Where a cooling tube leaves a vacuum vessel, a nut holds the O-ring round it in place. The same nut must stop the tube from being drawn in, because inside it carries a cap that could tip a loose stack of jets.

Distances are along the tube, from the outer end of the steel body in the wall.
- Body: M30 x 1.5 outside thread, 11 long. The vessel's wall begins about 14 behind the end.
- A follower, 27 across and 4 thick, lies on the body's end. The nut presses it home.
- The tube is 12.7 outside and moves slightly with heat.
- A water fitting, a 22 mm hexagon, is clamped on the tube with its face at 35. It may move inward by 0.5 at most.
- Air at 1 bar pushes the tube inward with 13 N, and a hose may add to this.
- A second tube runs 60 to one side, and a flange lies 50 above the axis. A spanner must fit.
- Each pump takes two: 300 a year.

Two jobs meet on one axis: pressing the follower and stopping the fitting. A nut with a long nose does both and adds no loose part. I turn it from 36 mm hexagon brass bar, which cuts quickly and does not seize on a steel thread.

The mouth is 13 deep. The follower takes 4 of that, so the thread engages the body by 9 mm and the nut stays about 5 mm clear of the vessel's wall. A floor 4 thick presses the follower.

The nose is 18 across and ends at 34.5, so the fitting stops after 0.5. Its end lies wholly under the fitting's 22 mm hexagon. The wall is 1.5, and 13 N on 78 mm² is only 0.2 MPa, which leaves ample reserve for a push from the hose.

The hole through floor and nose is 15. This leaves 1.15 round the tube, which can shift with heat without rubbing.

Across corners the nut measures 41.6, so two side by side are at least 18 apart and a spanner can get between them.

CAD program (build123d, mm):

```python
"""Feedthrough nut. The water fitting stops on its nose, so that neither the vacuum nor a hose pushes the cold cap against the jet stack.
z = 0 is the nut's mouth, 9 behind the outer end of the steel body; z points outward, to the fitting."""

from build123d import *

UP = (Align.CENTER, Align.CENTER, Align.MIN)
FINE = 1.5  # pitch of the M30 thread
FEED_D = 30
FEED_HOLE = 15
NUT_AF, NUT_L, NUT_DEPTH, NUT_TAP = 36, 17, 13, 10.5
NUT_NOSE_D, NUT_NOSE_L = 18, 26.5  # ends 0.5 short of the water fitting


def hexagon(across_flats):
    RegularPolygon(across_flats / 2, 6, major_radius=False)


with BuildPart() as nut:
    with BuildSketch():
        hexagon(NUT_AF)
    extrude(amount=NUT_L)
    Cylinder(NUT_NOSE_D / 2, NUT_L + NUT_NOSE_L, align=UP)
    Hole(FEED_HOLE / 2)
    Hole((FEED_D - FINE) / 2, NUT_DEPTH)
    Hole(FEED_D / 2, NUT_TAP)

result = nut.part
```
